A small coil spring steadies the adjustable prism cell of a sealed telescope, and this part backs it up in the tube's wall. Radii are from the tube's axis. The wall runs from 13.3 to 19 mm and has an M7 × 0.5 hole through it; a rubber cover lies on the outside, so nothing may stand out. The spring is 5 mm across and 8.8 mm long when free, with a rate of 7.5 N/mm, and must press 19 N on the cell's surface at 11 mm, which moves up to 0.6 mm either way. Water must not pass, from -20 to +40 °C. 6,000 a year are fitted.

For 19 N the spring must be squeezed 2.5 mm, to 6.3 mm, so its outer end belongs at a radius of 11 + 6.3 = 17.3 mm. That lies inside the wall, and the plug has to be a cup.

It is 5 mm long and sits from 13.7 to 18.7 mm: 0.3 mm below the outside at its middle, 0.4 mm short of the bore, and 2.7 mm from the cell. But the wall is round and the plug's end is flat: a sharp rim would reach √(18.7² + 3.5²) = 19.02 mm on two sides and stand out by 0.02 mm. A 0.5 mm chamfer on the outer edge brings the rim to √(18.7² + 3²) = 18.94 mm, 0.06 mm below the outside. A 5.3 mm bore, 3.6 mm deep, brings the spring's seat to 17.3 mm and keeps the coils upright.

The bottom of the cup is 1.4 mm thick. A driver slot 1.5 mm wide and 0.6 mm deep crosses it and leaves 0.8 mm, ample for 19 N, and no hole goes through. Sealant on the fine thread keeps water out and locks the plug. At this load 6061-T6 is enough; it is turned from bar and anodised, with a chamfer to start the thread.

The model, in FreeCAD:

```python
"""Spring plug. z = 0 is its open end, 13.7 mm from the tube's axis, and z runs outward."""

import FreeCAD as App
import Part
from FreeCAD import Vector

PLUG_D = 7
PLUG_L = 5
PLUG_BORE = 5.3
PLUG_DEPTH = 3.6
PLUG_SLOT = 0.6
PLUG_EDGE = 0.5  # chamfer that keeps the flat end's rim below the round wall
PLUG_OUT = [(PLUG_D - 0.6, 0), (PLUG_D, 0.3), (PLUG_D, PLUG_L - PLUG_EDGE), (PLUG_D - 2 * PLUG_EDGE, PLUG_L)]
NOTCH = 1.5


def half_section(outside):
    """The face that revolves about Z into a turned piece."""
    corners = [(0, outside[0][1])] + [(d / 2, z) for d, z in outside] + [(0, outside[-1][1])]
    points = [Vector(x, 0, z) for x, z in corners]
    return Part.Face(Part.makePolygon(points + [points[0]]))


plug = half_section(PLUG_OUT).revolve(Vector(0, 0, 0), Vector(0, 0, 1), 360)
plug = plug.cut(Part.makeCylinder(PLUG_BORE / 2, PLUG_DEPTH))

slot = Part.makeBox(2 * PLUG_D, NOTCH, PLUG_SLOT, Vector(-PLUG_D, -NOTCH / 2, PLUG_L - PLUG_SLOT))

result = plug.cut(slot)
Part.show(result)
```
